The outer door of a glove box's airlock swings down toward the user, who opens and shuts it with one bare or gloved hand; this part is what the hand holds, and what the open door lies on. The door is 10 mm thick, has screw holes for M4 at 64 mm either side of its middle, 248.5 mm from the hinge axis, and its outer face is 6 mm behind that axis, which runs 66 mm above the bench; opened, the door must go past level before it comes to rest. Shutting takes about 51 N, but someone who pulls against the locked door's magnet can reach 170 N. It is wiped daily with water, detergent or dilute peroxide, and 50 are needed a year.

A bow of 10 mm round steel does both jobs, and bending rod needs no special tool at 50 a year. Paint protects mild steel from the daily wiping only while it is whole, and the grip lands on the bench each time the door is opened fully, which wears it through; the steel then rusts under the hand. The bow is therefore bare stainless steel 304, which has no paint to lose.

The worst case is the pull against the magnet. Taken as a simple beam over the 128 mm between the legs, 170 x 128 / 4 = 5,440 N mm, and 5,440 / (π x 10³ / 32) = 55 MPa, against a yield of about 200 MPa for the 304, so the rod is strong enough.

The bow stands 41 mm off the door, which leaves 31 mm for the fingers and 118 mm between the legs for the whole hand. That height also sets where the door rests: the grip meets the bench when the door is about 7 degrees below level.

The bends have a radius of 18 mm at the rod's centre, 1.8 diameters. Each leg keeps 18 mm of straight rod, enough for an M4 thread 12 mm deep in its end. The screws come from inside the door, so the front stays smooth to wipe. They are stainless too, and a smear of PTFE grease keeps them from seizing in the legs.

The model, in FreeCAD:

```python
"""Handle."""

import math

import FreeCAD as App
import Part
from FreeCAD import Vector

M4 = 4
HANDLE_SPAN = 128
HANDLE_D = 10  # bare stainless steel 304 rod; the bench would wear paint off
HANDLE_H = 36
HANDLE_R = 18
HANDLE_TAP = 12


def holes(shape, places, d, depth):
    return shape.cut([Part.makeCylinder(d / 2, depth, Vector(px, py, 0)) for px, py in places])


x = HANDLE_SPAN / 2
bend_x = x - HANDLE_R
bend_z = HANDLE_H - HANDLE_R
mid = HANDLE_R * math.sqrt(0.5)

path = Part.Wire([
    Part.makeLine(Vector(-x, 0, 0), Vector(-x, 0, bend_z)),
    Part.Arc(
        Vector(-x, 0, bend_z),
        Vector(-bend_x - mid, 0, bend_z + mid),
        Vector(-bend_x, 0, HANDLE_H),
    ).toShape(),
    Part.makeLine(Vector(-bend_x, 0, HANDLE_H), Vector(bend_x, 0, HANDLE_H)),
    Part.Arc(
        Vector(bend_x, 0, HANDLE_H),
        Vector(bend_x + mid, 0, bend_z + mid),
        Vector(x, 0, bend_z),
    ).toShape(),
    Part.makeLine(Vector(x, 0, bend_z), Vector(x, 0, 0)),
])
profile = Part.Wire([Part.makeCircle(HANDLE_D / 2, Vector(-x, 0, 0))])
handle = path.makePipeShell([profile], True, False)
handle = holes(handle, [(-x, 0), (x, 0)], M4, HANDLE_TAP)

result = handle
Part.show(result)
```
